A hand-cranked rotary table needs its driven gear: one turn of the worm must turn the table 4°. The yearly need is 600.

- The worm is hardened steel, single-start and right-handed, module 1, 20 mm pitch diameter. Its axis is 55 mm from the table's axis and 21 mm below the table's underside.
- The gear hangs from that underside on a 68.05 mm spigot, 4 mm high, which must centre it. Four M5 threads lie on a 77 mm circle.
- A fixed hub, up to 63.2 mm across, stands inside it. The room round it is 100 mm across and its floor is 36 mm below the underside; 5 mm screw heads must also fit.
- Torque is 10 Nm while turning, with occasional mistakes at 25 Nm.
- It runs slowly, in grease.

Four degrees a turn means 90 teeth, and module 1 puts the pitch diameter at 90 mm, which suits the 55 mm centre distance. Aluminium bronze runs well against a hardened worm; 10 Nm is only 222 N at the teeth.

The toothed band is 14 mm wide and centred on the worm, 14 to 28 mm down. Above it an 86 mm neck reaches up to the table. The tooth roots are at 87.5 mm, so the hob runs out freely over the neck.

The 68 mm bore clears the hub and presses on the spigot with 0.05 mm interference, which centres the teeth better than screws in clearance holes. The four 5.5 mm holes leave 1.75 mm to bore and neck.

The teeth are hobbed at 2.9°. The hob is then sunk 0.15 mm deeper at the worm's height, hollowing about 4 mm of the flank for a broader contact.

The part in FreeCAD (millimetres):

```python
"""Worm wheel."""

import FreeCAD as App
import Part
from FreeCAD import Vector
from math import atan, acos, cos, degrees, dist, pi, radians, sin, tan

EDGE = 0.5  # broken edges
FACE_Z = -1
BACK_Z = -47
MODULE, TEETH, PRESSURE, WORM_PD, BACKLASH = 1, 90, 20, 20, 0.06  # 90:1
HOB_D, THROAT = 26, 0.15  # the hob is sunk in by so much at the worm's height, which hollows the flanks round the worm
LEAD, HELIX = pi * MODULE, degrees(atan(MODULE / WORM_PD))
WHEEL_D = (TEETH + 2) * MODULE
TOOTH_H = 2.25 * MODULE
THROW = 3  # the worm's axis lies so much above SLEEVE_Z
SLEEVE_Z = (FACE_Z + BACK_Z) / 2
WORM_Z = SLEEVE_Z + THROW
WHEEL_FACE = 14
WHEEL_BORE = 68
WHEEL_NECK = 86
WHEEL_CIRCLE = 77
WHEEL_END = WORM_Z - WHEEL_FACE / 2
CLEAR = {3: 3.4, 5: 5.5, 6: 6.6, 10: 10.5}
ORIGIN, AXIS = Vector(0, 0, 0), Vector(0, 0, 1)


def polar(r, angle):
    return r * cos(radians(angle)), r * sin(radians(angle))


def chamfered(corners):
    """Corners (r, z) or (r, z, chamfer) as plain points."""
    points = []
    for n, (r, z, *size) in enumerate(corners):
        for other in (corners[n - 1], corners[(n + 1) % len(corners)]) if size else ():
            share = size[0] / dist((r, z), other[:2])
            points.append((r + (other[0] - r) * share, z + (other[1] - z) * share))
        if not size:
            points.append((r, z))
    return points


def turned(corners):
    points = [Vector(r, 0, z) for r, z in chamfered(corners)]
    profile = Part.Face(Part.makePolygon(points + points[:1]))
    return profile.revolve(ORIGIN, AXIS, 360)


WHEEL_HOLES = [polar(WHEEL_CIRCLE / 2, 45 + 90 * n) for n in range(4)]
WHEEL = [(WHEEL_BORE / 2, WHEEL_END), (WHEEL_D / 2, WHEEL_END, EDGE), (WHEEL_D / 2, WHEEL_END + WHEEL_FACE, EDGE),
         (WHEEL_NECK / 2, WHEEL_END + WHEEL_FACE), (WHEEL_NECK / 2, 0, EDGE), (WHEEL_BORE / 2, 0, EDGE)]


def flank(r):
    """The point at radius r on the involute side of a tooth gap that is centred on x."""
    involute = lambda angle: tan(angle) - angle
    base = TEETH * MODULE / 2 * cos(radians(PRESSURE))
    half = (LEAD / 2 + BACKLASH) / (TEETH * MODULE) - involute(radians(PRESSURE)) + involute(acos(base / r))
    return polar(r, degrees(half))


side = [Vector(*flank(r)) for r in (WHEEL_D / 2 - TOOTH_H, TEETH * MODULE / 2, WHEEL_D / 2 + 0.2)]
other = [Vector(p.x, -p.y, 0) for p in side]
across = App.Placement(Vector(0, 0, WORM_Z), App.Rotation(Vector(1, 0, 0), -HELIX))
hob = Vector((WHEEL_D + HOB_D) / 2 - TOOTH_H, 0, WORM_Z)
hob_dir = across.Rotation.multVec(Vector(0, 1, 0))

# a shallow throat in helical teeth, not one across the whole face
section = Part.Face(Part.Wire([
    Part.Arc(*side).toShape(),
    Part.LineSegment(side[2], other[2]).toShape(),
    Part.Arc(*reversed(other)).toShape(),
    Part.LineSegment(other[0], side[0]).toShape(),
]))
section.Placement = across
throat = section.rotated(hob, hob_dir, -15).revolve(hob, hob_dir, 30)
reach = across.Rotation.multVec(Vector(0, 0, WHEEL_FACE / 2 + 1))
helical = section.translated(Vector(THROAT, 0, 0) - reach).extrude(reach * 2)
gap = throat.fuse(helical)

gaps = [gap.rotated(ORIGIN, AXIS, (180 + 360 * n) / TEETH) for n in range(TEETH)]
holes = [Part.makeCylinder(CLEAR[5] / 2, 2 - WHEEL_END, Vector(x, y, WHEEL_END - 1)) for x, y in WHEEL_HOLES]
blank = turned(WHEEL).rotated(ORIGIN, AXIS, 180 / TEETH)  # its seam falls in a tooth gap
wheel = blank.cut(gaps).cut(holes)

result = wheel
Part.show(result)
```
